Design the gear that drives a robot's lift carriage along a fixed rack.

- Rack: module 3, 20° straight teeth, hardened and ground, 29 wide.
- Gearhead shaft: 25 mm, with an 8 mm key 30 long and an M8 thread in its end. It stands 38 mm out of a 35 mm shoulder. The rack lies 11 to 40 mm from that shoulder.
- Shaft torque: 143 N m continuous at 200 rpm, 330 N m peak. Take 5% as lost.
- The carriage needs at least 4.5 kN and 600 mm/s.
- The gearhead should come out with the gear on, through a 72 mm hole.
- Greased, reversing, 20,000 h. 120 a year.

Speed and force leave one tooth number. Nineteen teeth give 597 mm/s, too slow. Twenty-one give 4.3 kN, too weak. Twenty give 628 mm/s and 143 / 0.030 x 0.95 = 4.5 kN, and the tips measure 66 mm, which passes the 72 mm hole.

The teeth are 32 wide and cover 28 mm of the rack. At the peak of 330 / 0.030 = 11 kN, with losses left out, the roots see roughly 370 MPa (11,000 / (28 x 3), form factor 2.8). That and the long reversing life call for 16MnCr5, hobbed, case hardened and ground.

A hub 46 across and 7 long seats on the shaft's shoulder and brings the teeth opposite the rack. The whole is 39 long, 1 mm more than the shaft, so an end washer clamps the gear and not the shaft.

The keyway is the tight spot. At peak torque the key's flank bears about 290 MPa, so such peaks must stay rare and short.

The model, in FreeCAD:

```python
"""Lift pinion. It stands on its free end at z = 0; the hub's end at z = 39 meets the shaft's shoulder."""

import math
import FreeCAD as App
import Part
from FreeCAD import Vector

LEAD_IN = 0.5


def polar(r, angle):
    return r * math.cos(math.radians(angle)), r * math.sin(math.radians(angle))


def row(first, step, count):
    return [first + step * k for k in range(count)]


KEYS = {19: (6, 2.8), 22: (6, 2.8), 25: (8, 3.3)}  # DIN 6885: width, and depth in the hub
COLUMN_FRONT = 125
RAIL_PAD_T = 21
GUIDE_H = 55
LIFT_MODULE = 3
LIFT_TEETH = 20
BACKLASH = 0.2
BLOCK_LAND = 6
CARRIAGE_BACK = COLUMN_FRONT + RAIL_PAD_T + GUIDE_H - BLOCK_LAND
PINION_X, PINION_W, PINION_HUB, PINION_SHAFT = 156, 32, 46, 25


def block(x0, x1, y0, y1, z0, z1):
    return Part.makeBox(x1 - x0, y1 - y0, z1 - z0, Vector(x0, y0, z0))


def disc(d, z0, z1):
    return Part.makeCylinder(d / 2, z1 - z0, Vector(0, 0, z0))


def lead_in(d, z):
    """The chamfer at the mouth of a seat."""
    return Part.makeCone(d / 2, d / 2 + LEAD_IN, LEAD_IN, Vector(0, 0, z - LEAD_IN))


def spline(points):
    curve = Part.BSplineCurve()
    curve.interpolate(points)
    return curve.toShape()


def gear_outline(module, teeth, z):
    """Involute teeth of 20 degrees as a hob generates them, with a tooth on the x axis."""
    r, slope, nose = module * teeth / 2, math.radians(20), 0.25 * module
    half, depth = math.pi * module / 4 + BACKLASH / 2, 1.25 * module
    nose_x, nose_y = half + (nose - depth) * math.tan(slope) - nose / math.cos(slope), nose - depth

    def generated(x, y, lean):
        across = -y / math.tan(lean)
        return math.hypot(across, r + y), math.atan2(across, r + y) - (across - x) / r

    tip = math.sin(slope) * (math.sqrt((r + module) ** 2 - (r * math.cos(slope)) ** 2) - r * math.sin(slope))
    foot = nose_y - nose * math.sin(slope)
    root = [generated(nose_x + nose * math.cos(a), nose_y - nose * math.sin(a), a) for a in map(math.radians, (90, 65, 45, 32, 25, 20))]
    flank = [generated(half + y * math.tan(slope), y, slope) for y in (foot + (tip - foot) * k / 6 for k in range(7))]
    floor, land = math.degrees(root[0][1]), math.degrees(flank[-1][1])
    edges = []
    for gap in row(180 / teeth, 360 / teeth, teeth):
        spot = lambda radius, angle: Vector(*polar(radius, gap + angle), z)
        edges += [spline([spot(radius, -math.degrees(a)) for radius, a in curve[::-1]]) for curve in (flank, root)]
        edges.append(Part.Arc(*[spot(r - depth, a) for a in (-floor, 0, floor)]).toShape())
        edges += [spline([spot(radius, math.degrees(a)) for radius, a in curve]) for curve in (root, flank)]
        edges.append(Part.Arc(*[spot(r + module, a) for a in (land, 180 / teeth, 360 / teeth - land)]).toShape())
    return Part.Face(Part.Wire(edges))


def keyed_bore(d, z0, z1):
    width, depth = KEYS[d]
    return disc(d, z0, z1).fuse(block(0, d / 2 + depth, -width / 2, width / 2, z0, z1))


def make_pinion(module, teeth, width, hub, length, shaft):
    part = gear_outline(module, teeth, 0).extrude(Vector(0, 0, width))
    part = part.fuse(disc(hub, width, length))
    part = part.cut(keyed_bore(shaft, 0, length))
    return part.cut(lead_in(shaft, length))


LIFT_PINION = (LIFT_MODULE, LIFT_TEETH, PINION_W, PINION_HUB, CARRIAGE_BACK - PINION_X, PINION_SHAFT)

result = make_pinion(*LIFT_PINION)
Part.show(result)
```
